Two small red, see-through rosettes decorate a toy blaster that a robot holds in its hand.

Both sit on the same cross axle, 4.7 mm over its arms, each 1.86 mm thick. Only 7.9 mm of it stands free, between a flat face and its end, and both rosettes must fit on that length without rubbing on the face. A child pushes them on and pulls them off by hand. The whole blaster may weigh 15 g, so keep each well under a gram. They carry no load. 100,000 a year.

Two pieces on 7.9 mm of axle leave 3.95 mm each, so the hub is 3.8 mm thick. It is 7.4 mm across and holds the cross hole, which grips the tips of one pair of arms by 0.04 mm and is free elsewhere; it slides on by hand and stays put.

Round the hub is a thinner plate, 2.6 mm, with six rounded petals, 11.4 mm across in all. With the hubs touching, the step leaves a gap between the two sets of petals, so they read as two and a fingernail can part them.

The material is tinted polycarbonate. The shape is the same above and below, so the mould splits on the middle plane and needs no slides; it is gated at a petal, away from the hole.

The model, in FreeCAD:

```python
"""Red flower. A round plate with petals and a cross hole."""

import FreeCAD as App
import Part
from FreeCAD import Vector

PITCH = 8
BEAM_W = 7.4
THIN_H = 3.8
AXLE_D, AXLE_ARM = 4.7, 1.86  # over the axle's arms, and the thickness of each
AXLE_GRIP, AXLE_PLAY = 0.04, 0.06  # a cross hole grips the tips of one pair of arms and springs oval, its other faces are free: it slides with about 12 N
Z = Vector(0, 0, 1)


def axle_hole(depth):
    """What is cut for an axle, out to that depth on each side of z = 0: a land that grips along x. This piece is too thin to reach a flared lead-in: its hole is all land."""
    width = AXLE_ARM + AXLE_PLAY
    arms = []
    for d, turn in ((AXLE_D - AXLE_GRIP, 90), (AXLE_D + 2 * AXLE_PLAY, 0)):
        rod = Part.makeCylinder(d / 2, 2 * depth, Vector(0, 0, -depth))
        slab = Part.makeBox(width, PITCH, 2 * depth, Vector(-width / 2, -PITCH / 2, -depth))
        arms.append(rod.common(slab).rotated(Vector(), Z, turn))
    return arms[0].fuse(arms[1]).removeSplitter()


plate = Part.makeCylinder(4.4, 2.6, Vector(0, 0, -1.3))
petal = Part.makeCylinder(1.5, 2.6, Vector(-4.2, 0, -1.3))
petals = [petal.rotated(Vector(), Z, 60 * i) for i in range(6)]
flower = plate.multiFuse(petals).removeSplitter()
hub = Part.makeCylinder(BEAM_W / 2, THIN_H, Vector(0, 0, -THIN_H / 2))
flower = flower.fuse(hub).removeSplitter()
flower = flower.cut(axle_hole(THIN_H / 2 + 0.1)).removeSplitter()

result = flower
Part.show(result)
```
